Each arm of a drone is a thin square tube, and its root must take screws and be stiffened without blocking the cables inside. The tube's bore is 20.4 mm square with 2.2 mm corners, its wall 0.8 mm. Distances run from the body's centre: the tube begins at 55 mm, and M3 screws enter its top and bottom walls at 59, 73 and 87 mm, through 4 mm plates. One piece lies against each of these two walls, and a passage 18 mm wide and 14 mm high must stay open between them. Beyond 260 mm the motor's leads need the room. A hard landing puts 85 N m on the root. With two in each of four arms, 800 are needed a year.

The 0.8 mm wall holds less than two turns of an M3 thread. A plate 3 mm thick gives six, and two of them leave 14.4 mm between their faces, enough for the passage. 7075 makes strong threads in so thin a plate. The outline is flat, so it is laser-cut, then drilled and tapped.

At 15.6 mm its widest part lies on the bore's flat, clear of the corners. It narrows to 8 mm at the tube's mouth, and two windows between the screws save weight. From about 94 mm it forks into two prongs that run out to 170 mm, tapering so that stiffness fades gradually.

The landing moment puts 85 / 0.0204 = 4.2 kN along each bond. Over about 760 mm² of epoxy, that averages 5.5 MPa.

The part in CadQuery (millimetres):

```python
"""Arm doubler. Bonded with toughened epoxy inside the tube's top or bottom wall: three waxed screws place it and a rubber mandrel presses it home.
It takes the root screws, so nothing stands across the bore, and its two prongs stiffen the tube.
x = 0 is the motor's axis, 304 mm out from the body's centre, so the part lies at negative x; z = 0 is the bonded face."""

import cadquery as cq

MOTOR_R = 304                       # body centre to motor axis
ROOT_WINDOW_R = 2
ROOT_RS = (59, 73, 87)
TUBE_ROOT_R = 55
DOUBLER_T, DOUBLER_NOTCH_R, DOUBLER_WINDOW = 3, 2.5, (7, 5.5)
DOUBLER = ((TUBE_ROOT_R, 4), (92, 7.8), (170, 7.8), (170, 6.3), (101, 4.6), (90, 0))  # half its outline, by radius from the body's centre


def both_sides(half):
    """A closed outline from its half on the +y side."""
    return [*half, *((x, -y) for x, y in reversed(half) if y)]


WINDOW_RS = [(near + far) / 2 for near, far in zip(ROOT_RS, ROOT_RS[1:])]
ARM_ROOT_HOLES = [(r - MOTOR_R, 0) for r in ROOT_RS]

windows = (
    cq.Workplane("XY")
    .pushPoints([(r - MOTOR_R, 0) for r in WINDOW_RS])
    .rect(*DOUBLER_WINDOW)
    .extrude(DOUBLER_T)
    .edges("|Z")
    .fillet(ROOT_WINDOW_R)
)

notch = (DOUBLER[-1][0] - MOTOR_R, 0, DOUBLER_T / 2)

doubler = (
    cq.Workplane("XY")
    .polyline([(r - MOTOR_R, y) for r, y in both_sides(DOUBLER)])
    .close()
    .extrude(DOUBLER_T)
    .edges("|Z")
    .edges(cq.selectors.NearestToPointSelector(notch))
    .fillet(DOUBLER_NOTCH_R)
    .edges("|Z")
    .edges("<X")
    .fillet(1)
    .cut(windows)
    .faces(">Z")
    .workplane(origin=(0, 0, 0))
    .pushPoints(ARM_ROOT_HOLES)
    .hole(3)
)

result = doubler
```
